Design the tall front post of a home barbell rack. Heights are from its lower end, where a 140 x 75 mm foot is welded on.

- Bar catches: a 25 mm pin runs front to back through the post. Positions start at 516 mm and end at 1,776 mm, every 90 mm. A hook behind the post leaves 76.5 mm from the front face.
- Side brace: M10 bolts front to back at 231 and 341 mm.
- Gusset: 18 mm crush spacers, 75 mm long, run side to side at 61 and 121 mm, 12.5 mm behind the axis.
- Chin-up bar: M10 bolts side to side at 1,991 and 2,101 mm, under plates 140 mm tall centred between them.

A bar let go puts 2,230 N on one catch, 257 mm ahead of the front wall's middle. The post is welded, washed and coated 80 microns thick. The whole rack must stay under 100 kg. We build 10,000 posts a year.

Spacers and hook both point to a post 75 mm square. I take stock S235 tube with a 2 mm wall, because mass is limited, and check that wall at the catch holes.

If the pin took everything, the front wall would carry 2,230 x (257 + 73) / 73 = 10.1 kN. Over 25 x 2 mm that is 202 MPa, under the 235 MPa yield; any help from the hook lowers it.

The fifteen catch holes are 26 mm. Coat on pin and hole takes about 0.3 mm of the 1 mm play, so the pin still slides. Both walls are drilled in line in a jig. Bolt holes are 11 mm and spacer seats 18.2 mm.

The tube is sawn to 2,120 mm, which backs the whole height of the chin-up bar's plates. At the foot, 11 mm holes centred 4 mm up break out of the end as notches, so wash water drains.

The part in CadQuery (millimetres):

```python
"""Front upright."""

import cadquery as cq

TUBE, TUBE_LOW, TUBE_R = 75, 50, 5  # sections 75 x 75 and 75 x 50
WALL = 2
FLANGE = 4
FACE = TUBE / 2
BOLT_HOLE = 11
BOLT_PITCH = 110
SPACER_SEAT = 18.2
DRAIN_Z = 4  # the uprights' notches are holes that break out of the tube's end
CAP_FLOOR = 14
RAIL_BOTTOM = CAP_FLOOR + FLANGE
RAIL_TOP = RAIL_BOTTOM + TUBE_LOW
FRONT_L = 2120
HOLE_D, HOLE_COUNT, HOLE_PITCH, FIRST_HOLE_Z = 26, 15, 90, RAIL_TOP + 520
BRACE_Z = RAIL_TOP + 290
GUSSET_EDGE = 25
GUSSET_STEPS = (90, 150)
CHIN_Z = RAIL_TOP + 2050
RAIL_Z = RAIL_BOTTOM + TUBE_LOW / 2
UPRIGHT_Z = RAIL_TOP + FLANGE
HOLE_ZS = [FIRST_HOLE_Z + i * HOLE_PITCH for i in range(HOLE_COUNT)]
GUSSET_Y = FACE - GUSSET_EDGE
GUSSET_UPRIGHT_ZS = [RAIL_Z + step for step in GUSSET_STEPS]


def pair(middle, pitch=BOLT_PITCH):
    return [middle - pitch / 2, middle + pitch / 2]


BRACE_BOLTS = [(0, z - UPRIGHT_Z) for z in pair(BRACE_Z)]
CHIN_BOLTS = [(0, z - UPRIGHT_Z) for z in pair(CHIN_Z)]
FRONT_SPACERS = [(GUSSET_Y, z - UPRIGHT_Z) for z in GUSSET_UPRIGHT_ZS]


def drills(plane, points, diameter):
    return cq.Workplane(plane).pushPoints(points).circle(diameter / 2).extrude(TUBE, both=True)


bore = (
    cq.Workplane("XY")
    .rect(TUBE - 2 * WALL, TUBE - 2 * WALL)
    .extrude(FRONT_L)
    .edges("|Z")
    .fillet(TUBE_R - WALL)
)

upright = (
    cq.Workplane("XY")
    .rect(TUBE, TUBE)
    .extrude(FRONT_L)
    .edges("|Z")
    .fillet(TUBE_R)
    .cut(bore)
    .cut(drills("XZ", [(0, z - UPRIGHT_Z) for z in HOLE_ZS], HOLE_D))
    .cut(drills("XZ", BRACE_BOLTS, BOLT_HOLE))
    .cut(drills("YZ", CHIN_BOLTS, BOLT_HOLE))
    .cut(drills("YZ", FRONT_SPACERS, SPACER_SEAT))
    .cut(drills("XZ", [(0, DRAIN_Z)], BOLT_HOLE))
)

result = upright
```
